The top jet of an oil diffusion pump is fed with silicone oil vapour from the middle of the boiler, where the purest oil collects, and this part carries that vapour up, at up to 240 °C, round a 6 mm tie rod on the same axis. Heights count from the boiler floor: running oil stands 11 to 13 mm deep, fins rise 6 mm, a splash baffle with a 90 mm opening lies at 42 mm, and the jet head's collar, bored 51 mm, is straight from 304 to 313 mm. Two more sheet parts with 51 mm openings sit round it with their undersides at 282 and 292 mm; the pressure inside must stay close to that of the boiler round it, the top jet's throat has 276 mm², and 300 are needed a year.

The three sheet parts that it carries are bored 51 mm, so 50.8 mm stock tube fits with 0.1 mm a side for welding. I use 304 with a 1.2 mm wall, sawn to 305 mm and cross drilled; nothing needs forming.

The foot stands 8 mm above the floor. That is 2 mm over the fins, so oil can flow in underneath, and still 3 to 5 mm deep in the running oil, so vapour from the outer boiler cannot slip under the edge. The top ends at 313 mm, where the jet head's collar stops being straight.

Vapour raised under the tube alone might not hold the boiler's pressure, so six 16 mm holes let in more. They are centred 100 mm above the floor, well over the splash baffle. Their 1,206 mm² is more than four times the top throat, so they hardly throttle it. The price is that some less purified vapour reaches the top jet.

CAD program (OpenSCAD, mm):

```openscad
// Vapour tube, with z = 0 at its foot, 8 mm above the boiler floor.
// TUBE_Z and FEED_Z count from the pump's underside, 50 mm below that floor.

$fn = 96;

eps = 0.01;

TUBE_D = 50.8;
TUBE_T = 1.2;
TUBE_Z = 58;  // oil enters under its foot
TUBE_L = 305;
FEED_HOLES = 6;  // they keep the top jet at the boiler's pressure
FEED_HOLE = 16;
FEED_Z = 150;

// A place round the pump's axis, with its z outward and its y up.
module radial(angle, r, z) {
    rotate([0, 0, angle])
        translate([r, 0, z])
            rotate([90, 0, 90])
                children();
}

module ring_of(count, r, z, start = 0) {
    for (k = [0 : count - 1])
        radial(start + 360 * k / count, r, z)
            children();
}

module tube(d, length, bore) {
    difference() {
        cylinder(d = d, h = length);
        translate([0, 0, -eps])
            cylinder(d = bore, h = length + 2 * eps);
    }
}

difference() {
    tube(TUBE_D, TUBE_L, TUBE_D - 2 * TUBE_T);
    ring_of(FEED_HOLES, TUBE_D / 2, FEED_Z - TUBE_Z)
        translate([0, 0, -4 * TUBE_T])
            cylinder(d = FEED_HOLE, h = 4 * TUBE_T + eps);
}
```
